This gear turns the driven axle of a small toy car. Datum: the axle's centre at mid-car, y along the axle toward the motor.

- Pinion: nylon, 12 teeth, module 0.5, 20° pressure angle, profile shift +0.3, tip 7.3 mm and root 4.8 mm in diameter. It lies from y = −1.5 to 3.5.
- Centres: 15.5 mm in use, scattering by 0.15 mm each way. The teeth must neither jam nor lose contact.
- Reduction: a little over 4 to 1.
- Axle: 2 mm steel with a 4 mm long straight knurl raised to 2.2 mm. It floats 0.5 mm each way along y.
- Torque: 0.0037 N·m at motor stall.
- The motor's front is at y = 6. The floor is 15 mm below the axle.
- It runs dry, in view of pupils, at up to about 1,000 rpm.
- 50,000 a year.

Fifty teeth give 4.17 to 1 and suit the centres, with a shift of −0.3 to match the pinion. The gear is 25.7 mm across its tips and clears the floor by 2.15 mm.

The scatter in centres is large for module 0.5. The roots are therefore 1.5 modules deep, so the teeth still turn at 15.35 mm. The teeth are thinned by 0.07 mm for backlash.

Acetal runs dry against nylon and moulds accurately. The rim is 1.5 mm thick, so it stays within the pinion's length at both ends of the float. The tooth force is 0.0037 / 0.0125 = 0.3 N, which bends a tooth at under 2 MPa.

A 1.5 mm disc would wobble on the rod, so a hub 4.5 mm across makes the bore over 4 mm long. It stands on the motor's side and stops short of the motor's front. The 1.95 mm bore presses on the knurl, which carries the torque. Teeth, hub and bore lie in one mould half, which keeps them concentric. The gate sits in a dimple on the flat side.

CAD program (build123d, mm):

```python
"""Axle gear. Its flat side is z = 0 and lies at the brief's y = 0.25 with the axle in mid-float; z runs along y, toward the motor."""

from math import acos, cos, degrees, pi, radians, sin, tan
from build123d import *

BORE_LEAD = 0.3
GEAR_BORE = 1.95
DRAFT, CORNER_R = 1, 0.5  # of the mouldings
MODULE, PRESSURE_ANGLE, SHIFT, DEDENDUM, TOOTH_THINNING, ROOT_ROUND = 0.5, 20, 0.3, 1.5, 0.07, 0.2  # the deep root of fine-pitch gears
GEAR_TEETH = 50
GEAR_T = 1.5
GEAR_HUB_D = 4.5
GEAR_HUB_L = 4.5
GATE_RADIUS, GATE_PIP_D, GATE_RING_D, MARK_DEPTH = 5.3, 1.2, 1.8, 0.15


def polar(radius, angle):
    return radius * cos(radians(angle)), radius * sin(radians(angle))


def gear_outline(teeth, shift):
    """Involute spur teeth; the first points along x."""
    alpha, pitch_r = radians(PRESSURE_ANGLE), MODULE * teeth / 2
    base_r, root_r, tip_r = pitch_r * cos(alpha), pitch_r + MODULE * (shift - DEDENDUM), pitch_r + MODULE * (shift + 1)
    thickness = MODULE * (pi / 2 + 2 * shift * tan(alpha)) - TOOTH_THINNING

    def half_angle(radius):
        roll = acos(min(base_r / radius, 1))
        return degrees(thickness / (2 * pitch_r) + tan(alpha) - alpha - tan(roll) + roll)

    foot_r = root_r + ROOT_ROUND
    radii = [foot_r + (tip_r - foot_r) * k / 5 for k in range(6)]
    with BuildSketch() as outline:
        with BuildLine():
            for tooth in range(teeth):
                at, step = tooth * 360 / teeth, 360 / teeth
                rising = [polar(radius, at - half_angle(radius)) for radius in radii]
                falling = [polar(radius, at + half_angle(radius)) for radius in reversed(radii)]
                Spline(*rising)
                ThreePointArc(rising[-1], polar(tip_r, at), falling[0])
                Spline(*falling)
                ThreePointArc(falling[-1], polar(root_r, at + step / 2), polar(foot_r, at + step - half_angle(foot_r)))
        make_face()
    return outline.sketch


with BuildPart() as gear:
    extrude(gear_outline(GEAR_TEETH, -SHIFT), amount=GEAR_T)
    with BuildSketch(Plane.XY.offset(GEAR_T)):
        Circle(GEAR_HUB_D / 2)
    extrude(amount=GEAR_HUB_L - GEAR_T, taper=DRAFT)
    fillet([e for e in gear.edges(Select.LAST) if e.is_closed and abs(e.center().Z - GEAR_T) < 0.01], CORNER_R)
    with BuildSketch():  # the sunk ring round the bore, and the gate's dimple
        Circle(GEAR_HUB_D / 2)
        with Locations((0, -GATE_RADIUS)):
            Circle(GATE_RING_D / 2)
            Circle(GATE_PIP_D / 2, mode=Mode.SUBTRACT)
    extrude(amount=MARK_DEPTH, mode=Mode.SUBTRACT)
    with Locations((0, 0, GEAR_HUB_L)):
        CounterSinkHole(GEAR_BORE / 2, GEAR_BORE / 2 + BORE_LEAD, GEAR_HUB_L, 90)

result = gear.part
```
